- Purpose: links a fork carriage to the two guide rollers on one side of the mast.
- Datums: roller line, floor, and the truck's middle, with the carriage fully down.
- Roller stubs: Ø45 spigots, 16 mm long, at 120 and 432 mm above the floor. Their collars seat against a face 260 mm from the middle.
- Rollers: they bear 277 mm from the middle, each with 17 kN fore or aft, in opposite directions.
- Carriage plate: upright, its front face 64.5 mm behind the roller line.
- Below: a support arm, top at 87 mm, reaches out to 242.5 mm from the middle.
- Above: at the top of the carriage's stroke a crosspiece comes as low as the 480 mm mark of this part's own height scale; they may not touch.
- In front: a bar 60.5 mm before the roller line.
- 250,000 full-load lifts; 400 pieces a year.

Both rollers push in the plane of an upright plate, so the part is one: S355, 20 mm thick, laser-cut and welded to the carriage plate by its long rear edge. The two stub seats are bored to Ø45, because a laser cut is too rough for a press fit.

The rollers bear 27 mm outside the plate's middle, which bends it sideways. With some 95 mm of its height taking part, that is 17,000 × 27 / 6,333 = 72 MPa. The thickness also leaves 4 mm behind the 16 mm spigots, a pocket for welding them in from the back.

Height follows from the travel. The lower edge is at 89 mm, 2 mm over the arm. The upper edge is at 474 mm, 6 mm short of the crosspiece, so the lift cylinder ends the stroke and not this plate.

It reaches 40 mm in front of the rollers, which leaves 17.5 mm of steel beside the bores and 20 mm to the bar.

CAD program (CadQuery, mm):

```python
"""Carriage cheek, drawn lying flat: x runs back from the roller line, y is the height above the floor with the carriage fully down, z is the thickness."""

import cadquery as cq

ARM_SECTION = (100, 60, 3)
ARM_Z = 57
ARM_TOP = ARM_Z + ARM_SECTION[1] / 2
STAGE = 1550
MAST_TOP = 2030
RAIL = (121, 46, 16)
RAIL_Y = 590
MAST_Y = RAIL_Y + RAIL[0] / 2
ROLLER = (45, 88.4, 30)
CARRIAGE_ROLLERS = (120, 432)
BACK_Y = 715

top = MAST_TOP - STAGE - 6  # 6 short of the crosspiece, so that the lift cylinder ends the stroke
cheek = (
    cq.Workplane("XY")
    .moveTo(-40, ARM_TOP + 2)
    .lineTo(BACK_Y - MAST_Y, ARM_TOP + 2)
    .lineTo(BACK_Y - MAST_Y, top)
    .lineTo(-40, top)
    .close()
    .extrude(20)
    .edges("|Z and <X")
    .fillet(15)
    .faces(">Z")
    .workplane(origin=(0, 0, 0))
    .pushPoints([(0, z) for z in CARRIAGE_ROLLERS])
    .hole(ROLLER[0])
)

result = cheek
```
